Between a fine-feed stage and a sliding upright, this bar carries the tool joint. The stage clamps it in a 90° V-groove, 24 mm long, made for 8 mm round; the user slides and turns it there to set the reach, by 20 mm or so. The upright's back face is the datum at the other end. Behind the face is a T-slot, open at the top: 4.7 mm wide through a 1.3 mm lip, then 7.2 mm wide down to 2.8 mm. The upright slides along the bar's end and is locked by a hand nut, M8 x 0.75 and 4.5 mm thick, against its back face. The upright must not turn on the bar, or it would undo the nut. Up to 105 g hangs within 0.1 m, about 0.1 N m. Laboratory air and daily handling; 300 a year.

I turn it from bright 8 mm stainless 303, which needs no coating where it slides in the V. A moment of 100 N mm gives 2 MPa in the full round and at worst about 5 MPa in the neck, so the V-groove sets the diameter, not strength.

The end is a T-head, 7 mm across and 1.3 mm thick, that fits the slot with 0.2 mm to spare in width and in depth. Two flats on the neck, 4.6 mm across in the 4.7 mm slot, key the upright, so a push on the tool cannot turn it and undo the nut. A keyseat cutter makes them after turning.

The M8 x 0.75 thread starts 0.7 mm behind the upright's face and runs to 7 mm, with a 0.5 mm chamfer at its start, so the 4.5 mm nut finds 3.3 mm of full thread and has room to back off. From there to 52 mm the bar is plain. Those 45 mm in a 24 mm groove allow 21 mm of adjustment with full support.

The model, in CadQuery:

```python
"""Fixing bar. Its T-head rides in the upright's slot, keyed by the neck's flats; the lock disc runs on the thread behind it."""

import cadquery as cq

EDGE = 0.3
BAR_D = 8
BAR_L = 52
TEE_D = 7
TEE_T = 1.3
TEE_NECK_L = 2
TEE_LIP = 1.3
TEE_FLATS = 4.6
DIAL_EDGE = 0.5


def outside_flats(across, z0, z1):
    """What lies outside two flats that look along y."""
    return (
        cq.Workplane("XY", origin=(0, 0, z0))
        .pushPoints([(0, side * across * 3 / 4) for side in (1, -1)])
        .rect(2 * across, across / 2)
        .extrude(z1 - z0)
    )


BAR_SHOULDER = TEE_NECK_L - TEE_LIP
BAR_PROFILE = [
    (0, -TEE_LIP - TEE_T),
    (TEE_D / 2 - EDGE, -TEE_LIP - TEE_T),
    (TEE_D / 2, -TEE_LIP - TEE_T + EDGE),
    (TEE_D / 2, BAR_SHOULDER),
    (BAR_D / 2, BAR_SHOULDER + (BAR_D - TEE_D) / 2),
    (BAR_D / 2, BAR_L - DIAL_EDGE),
    (BAR_D / 2 - DIAL_EDGE, BAR_L),
    (0, BAR_L),
]
BAR_NECK = (TEE_FLATS, -TEE_LIP, BAR_SHOULDER)

bar = (
    cq.Workplane("XZ")
    .polyline(BAR_PROFILE)
    .close()
    .revolve(360, (0, 0), (0, 1))
    .cut(outside_flats(*BAR_NECK))
)

result = bar
```
